- Limits how far a turning conduit fitting can swing on a robot's arm: ±135° from its middle position.
- Datum: the fitting's axis; the middle position points along +x.
- Fitting: 28.3 mm thread with two flats 26.8 apart, which lie parallel to x in the middle position. A sleeve bears on this piece from above, and a locknut, 32 mm across flats, clamps it from below.
- A fixed bush flange, 38 mm across, lies 0.3 mm above it.
- Two fixed posts, 4.2 mm across, stand at (−23, ±14.5) and are long enough to pass this piece.
- A fixed sheet wall stands at x 32.
- The load is the twist and drag of a 25 mm conduit, many times a shift.
- 1,500 are needed each year.

The posts are already there, so the stop only needs a finger on the fitting that runs into them. A keyed washer with one finger does this, laser cut from 2 mm galvanised sheet, with no bends.

The hole copies the fitting's section with 0.2 mm of play: 28.5 mm round, 27 mm across the flats. The drag is thus carried by the flats and not by the locknut's friction. The washer is 38 mm across, which leaves 4.75 mm of metal outside the thread.

At 135° each post's centre lies 6 mm to the side of the finger's centre line. Less half a post, that makes the finger 7.8 mm wide. It meets the post 26.5 mm from the axis, so it is 28 mm long. That keeps it 4 mm clear of the wall at x 32. Corners are rounded to 1.5 mm.

The model, in build123d:

```python
"""Swivel stop. A washer keyed on the fitting's flats, whose finger meets two fixed posts."""

from math import cos, radians, sin
from build123d import *

SHEET = 2
STANDOFF_D = 4.2
HEAD_SCREWS = [(-23, -14.5), (-23, 14.5)]
GLAND_THREAD = 28.3
GLAND_FLATS = 26.8
SWIVEL_FLANGE = (38, 1)
SWIVEL_RANGE, SWIVEL_FINGER_R = 135, 28  # degrees to each side of the middle position; the finger's tip from the axis


def above(z):
    return Plane.XY.offset(z)


def flatted(d, flats, z=0):
    with BuildSketch(above(z)) as sketch:
        Circle(d / 2)
        Rectangle(2 * d, flats, mode=Mode.INTERSECT)
    return sketch.sketch


def gland_section(play=0):
    return flatted(GLAND_THREAD + play, GLAND_FLATS + play)


(x, y), turn = HEAD_SCREWS[1], radians(SWIVEL_RANGE)
width = 2 * (y * cos(turn) - x * sin(turn)) - STANDOFF_D
with BuildPart() as stop:
    with BuildSketch() as sketch:
        Circle(SWIVEL_FLANGE[0] / 2)
        Rectangle(SWIVEL_FINGER_R, width, align=(Align.MIN, Align.CENTER))
        fillet([v for v in sketch.vertices() if abs(v.Y) > 1], 1.5)
        add(gland_section(0.2), mode=Mode.SUBTRACT)
    extrude(amount=SHEET)

result = stop.part
```
